Each lower corner of two sliding door leaves needs a rigid edge piece, and one design should serve all four corners, 600 a year. The leaf is a 3 mm acrylic pane with a corner notch 36.3 mm wide and 156.3 mm high; its edge runs in a 7 mm groove. Measured from that outer edge, the piece carries a 4 × 6 mm magnet at 5 mm and mid-height, and a 3 mm thick lug below, on M3 screws at 20 and 28 mm. Spring plungers of 4 × 24 mm push outward from the edge. Rollers of 10 × 3 mm on 3 mm press-in studs have their axes 4.3 mm inside it: flush with the back on one leaf, standing out of the front on the other. Each piece carries up to 12 N.

Aluminium plate of 6.35 mm runs in the 7 mm groove with room for paint, and holds pressed studs and threads that acrylic would not. It is milled 49 mm wide and 153 mm long, which leaves room for the lug.

A rebate 13 mm wide and 3 mm deep takes the pane flush, with 0.3 mm for elastic glue. For the rollers there are pockets 3.6 mm deep in one face, 108 mm apart, and 1 mm deep in the other, 136 mm apart. The wide spacing keeps a leaf from tilting.

The plunger bores lie in mid-thickness and leave walls of 1.2 mm. All features are mirrored about mid-height, and both ends are tapped. Turned end for end, with its rebate still at the back, the same piece therefore fits the left or right side.

The model, in CadQuery:

```python
"""Door stile. Holds the pane in a rebate, with elastic glue. At the left it takes two rollers: in its inner face on the upper leaf, standing out of its outer face on the lower.
It also takes two spring plungers, and on the lower leaf a switch magnet and a lug"""

import cadquery as cq

BOTH = (-1, 1)
plate_6 = 6.35
PITCH = {2: 0.4, 2.5: 0.45, 3: 0.5, 4: 0.7, 5: 0.8, 6: 1.0}
lead_in = 0.4
pane_t = 3
stile_in, stile_out, stile_length, stile_rebate = 396, 445, 153, 13
roller_d, roller_t, roller_in, roller_z = 10, 3, 4.3, 54
guide_z = 68
guide_sink = 1
plunger_length, plunger_z = 24, 30
cord_x = 421
lug_screws = 4
magnet_size = (4, 6)
magnet_x = stile_out - 5


def seats(part, plane, points, d, depth):
    """Reamed or bored holes with a lead-in."""
    return part.copyWorkplane(plane).pushPoints(points).cskHole(d, d + 2 * lead_in, 90, depth)


def threads(part, plane, points, d, depth):
    """Tapped holes; a blind one goes on at the core size."""
    core = round(d - PITCH[d], 2)
    return part.copyWorkplane(plane).pushPoints(points).cboreHole(core, d, depth, depth + 2 * PITCH[d])


w, half, face = stile_out - stile_in, stile_length / 2, plate_6 / 2
floor = face - roller_t - 0.6
guide_floor = guide_sink - face
slot_length, slot_width = 2 * roller_in + roller_d + 1, roller_d + 1

part = cq.Workplane("XY").box(w, plate_6, stile_length).translate((-w / 2, 0, 0))
part = part.cut(
    cq.Workplane("XY", origin=(-w, face - pane_t, -half)).box(stile_rebate, pane_t, stile_length, centered=False)
)

# Roller pockets in the back face, with their pin holes
part = (
    part.copyWorkplane(cq.Workplane("XZ", origin=(0, floor, 0)))
    .pushPoints([(0, s * roller_z) for s in BOTH])
    .slot2D(slot_length, slot_width)
    .cutBlind(floor - face)
)
part = seats(
    part, cq.Workplane("ZX", origin=(0, floor, 0)), [(s * roller_z, -roller_in) for s in BOTH], 2.99, face + floor
)

# Guide roller pockets in the front face, with their pin holes
part = (
    part.copyWorkplane(cq.Workplane("XZ", origin=(0, guide_floor, 0)))
    .pushPoints([(0, s * guide_z) for s in BOTH])
    .slot2D(slot_length, slot_width)
    .cutBlind(guide_sink)
)
part = seats(
    part,
    cq.Workplane("XZ", origin=(0, guide_floor, 0)),
    [(-roller_in, s * guide_z) for s in BOTH],
    2.99,
    face - guide_floor,
)

# Spring plungers
part = seats(part, cq.Workplane("YZ"), [(0, s * plunger_z) for s in BOTH], 3.98, plunger_length)

# Switch magnet
part = (
    part.copyWorkplane(cq.Workplane("XZ", origin=(0, -face, 0)))
    .pushPoints([(magnet_x - stile_out, 0)])
    .hole(magnet_size[0] + 0.1, plate_6)
)

# Lug screws, at both ends
for s in BOTH:
    end = cq.Workplane(cq.Plane((cord_x - stile_out, 0, s * half), (1, 0, 0), (0, 0, s)))
    part = threads(part, end, [(t * lug_screws, 0) for t in BOTH], 3, 8)

result = part
```
